A drone's folding arm holds a motor, its gears and a rotor; the datum is where motor and rotor axes cross, the arm runs toward -y and z is up. It opens by 120 degrees, clockwise seen from above, about (-2, -63) on a 4 mm post and a 3.85 mm spigot, between a face at z 3.2 and a 1 mm O-ring seated at z -5.1, held at each end by a spring nose 4.2 mm from that axis, 4 degrees from -x toward -y when folded, and takes 10 N at the rotor. Inside go a 7 mm motor from y -8.6 to -24.6 and its leads, a 3.5 mm pinion, a 12.8 mm wheel and a 3 mm bush flanged at z 4.2; a cover closes it at z -5 with 1.4 mm screws at y 8.6, -30 and -50, and a guard needs 2.2 mm hexagonal sockets at (±4.6, 8.9) and a 1 mm hole at x 9.2. 200,000 a year.

The motor sets the width: 7 mm and two 1 mm walls make a shank of 9.2 mm with its draft. I mould it in ABS as a channel open below, so that shaft, motor and wires all drop in before the cover closes it.

Two pairs of ribs stand 0.08 mm a side into the can. The walls spring apart and keep it from turning. The pinion runs in a pocket of the 17 mm pod's wall. Eight 2.1 mm holes over the motor and six of 2.6 mm over the gears let heat out.

At the root, a 6.4 mm knuckle sits under a cam of 5 mm radius. It has one notch for each end of the swing, the open one 5 degrees past the stop, so the spring keeps the arm pressed home. Between them the cam is relieved. A 10 N knock brings 0.63 N m here, so ribs tie the knuckle to the walls and back the flank that meets the stop. The leads leave under the cam.

CAD program (CadQuery, mm):

```python
"""Rear arm left."""

import math
import cadquery as cq

WALL, CASE_WALL = 1.0, 1.1  # the arm; its cover
DRAFT, POST_DRAFT, CORE_DRAFT = 1.0, 0.8, 0.6  # walls; round posts; ribs
SCREW_PILOT = 1.1
BOSS_D = 3.2
PAD_H = 2.3
REAR_REACH = 63
REAR_SWING = 120
REAR_SPLAY = 4  # the folded rear arms point outward by this angle
ARM_OFFSET = 2  # the shank lies this far outside its hinge
ARM_HALF, ARM_TOP, ARM_SEAM, ARM_CHAMFER = 4.6, 4.5, -5, 1.4
COVER_UNDER, LEAD_Z = ARM_SEAM - CASE_WALL, -0.4
TONGUE_TOP, TONGUE_L, TONGUE_FLANK, TONGUE_OPEN, TONGUE_EDGE = 3.2, 9, 4.9, 6.5, 0.5
DIMPLE_AT, DIMPLE_D = (2.5, 6.3), 1.8
ARM_VENT_D, ARM_VENT_X, ARM_VENT_Y, ARM_VENT_PITCH = 2.1, 1.8, -11.2, 4.3
POD_R, POD_STEP, POD_FACE, POD_RIM, POD_RIM_R = 8.5, 5.6, 6.6, 7.5, 7.9
POD_VENT_D, POD_VENT_R = 2.6, 4.7
GUARD_HALF, GUARD_END, GUARD_TOP, GUARD_HEX, GUARD_PINS = 7.1, 12.4, 4, 2.2, [(-4.6, 8.9), (4.6, 8.9)]
LUG_X, LUG_D, LUG_TOP = 9.1, 2.9, 2.5
COVER_SCREWS = (8.6, -30, 13)  # y of the first two, and the third's distance from the hinge
POST_BORE = 4.2
KNUCKLE_D = 6.4
KNUCKLE_FOOT = -4.3
CAM_R, CAM_LOW, CAM_UNDER, CAM_CREST, CAM_FALL = 5, 4.3, 1.4, 15, 33  # the crests and the ramps behind them end at these angles from a notch
DETENT_DEPTH, DETENT_RAMP, DETENT_R = 0.8, 50, 0.7
DETENT_BIAS = 5  # the open notch lies this far past the stop, so that the leaf stays bent and presses the arm onto it
WALL_END = 1.2
ROOT_RIB = 1.4
MIDDLE_RIB, MIDDLE_RIB_UNDER = 2, -2  # the leads pass under it
MOTOR_D = 7
MOTOR_NOSE = 2.5
MOTOR_Y = -8.6
MOTOR_RIBS, MOTOR_RIB_W, MOTOR_GRIP = (-11.5, -22.5), 1.2, 0.08  # ribs on the channel's walls are drawn this far into the can: the walls spring apart, and keep it from turning
PINION_TIP_R = 1.74
PINION_Y = -7.1
PINION_ROOM = 0.6  # behind its collar, for the motor's float
BUSH_D = 3
BUSH_HIGH = 4.2
WHEEL_R = 6.4


def slope(angle):
    return math.tan(math.radians(angle))


def oblong(x0, x1, y0, y1, r=0):
    return [(x0, y0, r), (x1, y0, r), (x1, y1, r), (x0, y1, r)]


def outline(corners, z, inset=0):
    """A level wire through corners (x, y, radius), drawn in by inset."""
    points = [cq.Vector(x, y, z) for x, y, _ in corners]
    way = math.copysign(1, sum(a.cross(b).z for a, b in zip(points, points[1:] + points[:1])))
    bends = []
    for a, b, c, (_, _, r) in zip(points[-1:] + points[:-1], points, points[1:] + points[:1], corners):
        u, v = (b - a).normalized(), (c - b).normalized()
        turn = math.atan2(u.cross(v).z, u.dot(v))
        corner = b + cq.Vector(0, 0, way).cross(u + v) * (inset / (1 + u.dot(v)))
        lead = (r - inset) * math.tan(abs(turn) / 2) if r else 0
        bends.append((corner - u * lead, u, corner + v * lead))
    edges = []
    for (start, u, end), (following, _, _) in zip(bends, bends[1:] + bends[:1]):
        if (end - start).Length > 1e-6:
            edges.append(cq.Edge.makeTangentArc(start, u, end))
        edges.append(cq.Edge.makeLine(end, following))
    return cq.Wire.assembleEdges(edges)


def drafted(corners, z0, z1, inset=0, draft=DRAFT):
    """Extrudes a plan from z0 to z1, narrowing by the draft."""
    ends = [outline(corners, z0, inset), outline(corners, z1, inset + abs(z1 - z0) * slope(draft))]
    return cq.Workplane(obj=cq.Solid.makeLoft(ends, True))


def pillars(spots, d, z0, z1, draft=POST_DRAFT):
    """Round posts or holes, d across at z0, narrowing toward z1."""
    high, way = abs(z1 - z0), cq.Vector(0, 0, math.copysign(1, z1 - z0))
    posts = []
    for x, y in spots:
        foot = cq.Vector(x, y, z0)
        if draft:
            posts.append(cq.Solid.makeCone(d / 2, d / 2 - high * slope(draft), high, foot, way))
        else:
            posts.append(cq.Solid.makeCylinder(d / 2, high, foot, way))
    return cq.Workplane(obj=cq.Compound.makeCompound(posts))


def shank(inset=0, start=-5):
    """The arm's beam with its low tongue; with inset, the channel in it."""
    reach = REAR_REACH
    step, top, past = TONGUE_L - reach, ARM_TOP - inset, 3 * inset
    flank = TONGUE_FLANK - ARM_OFFSET
    flank -= (ARM_HALF - flank) * past / TONGUE_L
    ridge = ARM_HALF - ARM_CHAMFER - 0.15 - 0.4 * inset
    plan = [
        (-ARM_HALF, start + inset, 0),
        (-ARM_HALF, -reach - past, 0),
        (flank, -reach - past, 0),
        (ARM_HALF, step, 0),
        (ARM_HALF, start + inset, 0),
    ]
    roof = (
        cq.Workplane("XZ")
        .polyline([(-ridge - 12, top - 12), (ridge + 12, top - 12), (ridge, top), (-ridge, top)])
        .close()
        .extrude(reach + 5)
    )
    over_tongue = (
        cq.Workplane("YZ")
        .polyline([
            (-reach - 6, TONGUE_TOP - inset),
            (step + inset, TONGUE_TOP - inset),
            (step + inset + 1.4, top + 1),
            (-reach - 6, top + 1),
        ])
        .close()
        .extrude(8, both=True)
    )
    beam = drafted(plan, ARM_SEAM, ARM_TOP + 1, inset).intersect(roof).cut(over_tongue)
    if not inset:  # the tongue's outer edge is broken
        along = cq.Vector(flank - ARM_HALF, -reach - step, 0)
        edge = cq.Plane(
            origin=(ARM_HALF - (TONGUE_TOP - ARM_SEAM) * slope(DRAFT), step, TONGUE_TOP),
            xDir=(-along.y, along.x, 0),
            normal=(along.x, along.y, 0),
        )
        beam = beam.cut(
            cq.Workplane(edge)
            .polyline([(-TONGUE_EDGE, 0), (TONGUE_EDGE, -2 * TONGUE_EDGE), (TONGUE_EDGE, 0)])
            .close()
            .extrude(along.Length + 1)
        )
    return beam


def pod(inset=0):
    """The round gear housing with the block for a blade guard; with inset, the room in it."""
    lean = (POD_STEP - ARM_SEAM) * slope(DRAFT)
    if inset:
        side = [(POD_R - inset - lean, POD_STEP - inset), (POD_RIM_R - inset - 0.2, POD_FACE - inset), (0, POD_FACE - inset)]
    else:
        side = [
            (POD_R - lean, POD_STEP),
            (POD_RIM_R + 0.05, POD_STEP),
            (POD_RIM_R, POD_RIM - 0.3),
            (POD_RIM_R - 0.3, POD_RIM),
            (POD_RIM_R - 1, POD_RIM),
            (POD_RIM_R - 1.4, POD_FACE),
            (0, POD_FACE),
        ]
    return (
        cq.Workplane("YZ")
        .polyline([(0, ARM_SEAM), (POD_R - inset, ARM_SEAM), *side])
        .close()
        .revolve(360, (0, 0), (0, 1))
        .union(drafted(oblong(-GUARD_HALF, GUARD_HALF, 0, GUARD_END, 3.2), ARM_SEAM, GUARD_TOP - inset, inset))
    )


def root_relief(reach):
    """The plan of what is taken away under the cam: the leads leave the channel there."""
    return [(-9, TONGUE_OPEN - reach, 0), (-9, -reach - 7, 0), (6, -reach - 7, 0), (6, WALL_END - reach, 0), (0, WALL_END - reach, 0), (0, TONGUE_OPEN - reach, 0)]


def detent_notch(hinge, angle, play=0.03):
    """A notch for the leaf's nose, at an angle around the hinge."""
    apex = -CAM_R + DETENT_DEPTH + DETENT_R * (1 / math.cos(math.radians(DETENT_RAMP)) - 1) + play
    high = DETENT_DEPTH + 0.8
    half = high / slope(DETENT_RAMP)
    plan = outline([(apex, 0, DETENT_R), (apex - high, half, 0), (apex - high, -half, 0)], CAM_UNDER)
    notch = cq.Solid.extrudeLinear(plan, [], cq.Vector(0, 0, TONGUE_TOP - CAM_UNDER))
    return cq.Workplane(obj=notch).rotate((0, 0, 0), (0, 0, 1), angle).translate((*hinge, 0))


def cam_hollow(hinge, first, last):
    """The relief between two notches, where the leaf runs almost unbent."""

    def at(r, angle):
        return (-r * math.cos(math.radians(angle)), -r * math.sin(math.radians(angle)))

    middle = (first + last) / 2
    return (
        cq.Workplane("XY", origin=(*hinge, CAM_UNDER))
        .moveTo(*at(CAM_LOW, first + CAM_FALL))
        .threePointArc(at(CAM_LOW, middle), at(CAM_LOW, last - CAM_FALL))
        .lineTo(*at(CAM_R + 0.3, last - CAM_CREST))
        .lineTo(*at(2 * CAM_R, middle))
        .lineTo(*at(CAM_R + 0.3, first + CAM_CREST))
        .close()
        .extrude(TONGUE_TOP - CAM_UNDER)
    )


# An arm whose outer side is +x.
reach = REAR_REACH
hinge = (-ARM_OFFSET, -reach)
screws = [(0, COVER_SCREWS[0]), (0, COVER_SCREWS[1]), (0, COVER_SCREWS[2] - reach)]
boss_end = COVER_UNDER + PAD_H
middle = pod(WALL / 2)

end_boss = pillars(screws[:1], BOSS_D + 0.1, POD_FACE, boss_end).intersect(middle)

# they tie the knuckle and the middle boss to the walls, and back the flank that meets the stop
middle_rib = [screws[1][1] + way * MIDDLE_RIB / 2 for way in (-1, 1)]
ribs = drafted(oblong(-ARM_HALF, 0, *middle_rib), ARM_TOP, MIDDLE_RIB_UNDER, draft=CORE_DRAFT)
for rib in (
    oblong(0.4 - ROOT_RIB, 0.4, -reach, screws[2][1]),
    oblong(-0.5, ARM_HALF, WALL_END - reach, WALL_END + 2 * ROOT_RIB - reach),
    oblong(0, ARM_HALF, *middle_rib),
):
    ribs = ribs.union(drafted(rib, ARM_TOP, boss_end + 0.1, draft=CORE_DRAFT))
flank_rib = [
    (1.3, WALL_END - reach, 0),
    (ARM_HALF, WALL_END - reach, 0),
    (ARM_HALF, TONGUE_L + 1.5 - reach, 0),
    (2.6, TONGUE_L + 1.5 - reach, 0),
]
ribs = ribs.union(drafted(flank_rib, ARM_TOP, ARM_SEAM + 0.1, draft=CORE_DRAFT))
for y in MOTOR_RIBS:  # the motor is pushed in between these, which lead it in by their draft
    right = drafted(
        oblong(MOTOR_D / 2 - MOTOR_GRIP - ARM_TOP * slope(DRAFT), ARM_HALF, y - MOTOR_RIB_W / 2, y + MOTOR_RIB_W / 2),
        ARM_TOP,
        ARM_SEAM,
    )
    ribs = ribs.union(right).union(right.mirror("YZ"))
ribs = ribs.intersect(shank(WALL / 2))

# the pod's wall is thicker where the shank meets it
bulkhead = (
    drafted(oblong(-5.5, 5.5, -POD_R, -4.4), POD_FACE, boss_end, draft=CORE_DRAFT)
    .cut(pillars([(0, 0)], 2 * WHEEL_R + 1, ARM_SEAM, POD_FACE))
    .intersect(middle)
)

part = (
    shank()
    .union(pod())
    .union(pillars([(LUG_X, 0)], LUG_D, ARM_SEAM, LUG_TOP, DRAFT))
    .union(drafted(oblong(-0.9, 0.9, -POD_R + 0.25, -POD_RIM_R + 1.2, 0.3), POD_STEP - 0.2, POD_RIM + 0.1))
    .cut(shank(WALL, MOTOR_Y + 0.1))
    .cut(pod(WALL))
)

# hinge knuckle under a cam with a notch for each end of the swing
notches = (REAR_SPLAY, REAR_SPLAY + REAR_SWING + DETENT_BIAS)
part = (
    part.cut(drafted(root_relief(reach), ARM_SEAM, TONGUE_TOP - WALL))
    .union(pillars([hinge], 2 * CAM_R, CAM_UNDER, TONGUE_TOP, 0))
    .union(pillars([hinge], KNUCKLE_D, CAM_UNDER, KNUCKLE_FOOT))
    .cut(cam_hollow(hinge, *notches))
)
for angle in notches:
    part = part.cut(detent_notch(hinge, angle))
part = part.union(ribs).union(bulkhead)
# a lintel over the leads' way out
lintel = oblong(0.2 - ARM_HALF, 0, -reach, TONGUE_L + 0.5 - reach)
part = (
    part.union(drafted(lintel, TONGUE_TOP - 0.7, LEAD_Z + 0.8, draft=CORE_DRAFT))
    .cut(pillars([hinge], POST_BORE, TONGUE_TOP, ARM_SEAM))
    .cut(pillars([hinge], POST_BORE + 0.6, TONGUE_TOP, TONGUE_TOP - 0.4, 45))
    .cut(pillars([hinge], POST_BORE + 0.3, KNUCKLE_FOOT, KNUCKLE_FOOT + 0.3, 45))
)

# the pinion runs in a pocket of the pod's wall, and the motor's nose drops into a slot behind it
nose_r = MOTOR_NOSE / 2 + 0.15
nose_slot = (
    cq.Workplane("XZ", origin=(0, 1.6 - POD_R, 0))
    .moveTo(-1.6, ARM_SEAM)
    .lineTo(1.6, ARM_SEAM)
    .lineTo(nose_r, 0)
    .threePointArc((0, nose_r), (-nose_r, 0))
    .close()
    .extrude(2)
)
part = part.cut(drafted(oblong(-2.2, 2.2, PINION_Y - PINION_ROOM, 0), ARM_SEAM, PINION_TIP_R + 0.4)).cut(nose_slot)

# seat of the upper bush, and bosses for the cover
part = (
    part.union(pillars([(0, 0)], BUSH_D + 2, POD_FACE - 0.5, BUSH_HIGH))
    .cut(pillars([(0, 0)], BUSH_D - 0.04, BUSH_HIGH, POD_FACE, 0))
    .cut(pillars([(0, 0)], BUSH_D + 0.4, BUSH_HIGH, BUSH_HIGH + 0.3, 45))
    .union(pillars(screws[1:], BOSS_D, ARM_TOP - WALL / 2, boss_end))
    .union(end_boss)
    # holes for tapping screws, with a lead-in
    .cut(pillars(screws, SCREW_PILOT, boss_end, boss_end + 6, 0))
    .cut(pillars(screws, SCREW_PILOT + 0.4, boss_end, boss_end + 0.3, 40))
)

# vents over the gears and the motor, sockets for a blade guard, and the tongue's dimple
pod_vents = [(POD_VENT_R * math.sin(k * math.pi / 3), POD_VENT_R * math.cos(k * math.pi / 3)) for k in range(6)]
arm_vents = [(x, ARM_VENT_Y - k * ARM_VENT_PITCH) for x in (-ARM_VENT_X, ARM_VENT_X) for k in range(4)]
guard_sockets = (
    cq.Workplane("XY", origin=(0, 0, GUARD_TOP))
    .pushPoints(GUARD_PINS)
    .polygon(6, GUARD_HEX / math.cos(math.pi / 6))
    .extrude(-WALL)
)
dimple = (DIMPLE_AT[0] - ARM_OFFSET, DIMPLE_AT[1] - reach)
result = (
    part.cut(pillars(pod_vents, POD_VENT_D, POD_FACE + 0.1, POD_FACE - WALL - 0.1, 0))
    .cut(pillars(arm_vents, ARM_VENT_D, ARM_TOP, ARM_TOP - 2, 0))
    .cut(guard_sockets)
    .cut(pillars([(LUG_X + 0.1, 0)], 1, LUG_TOP, LUG_TOP - 2.5, 0))
    .cut(pillars([dimple], DIMPLE_D, TONGUE_TOP, TONGUE_TOP - 0.3, 50))
)
```
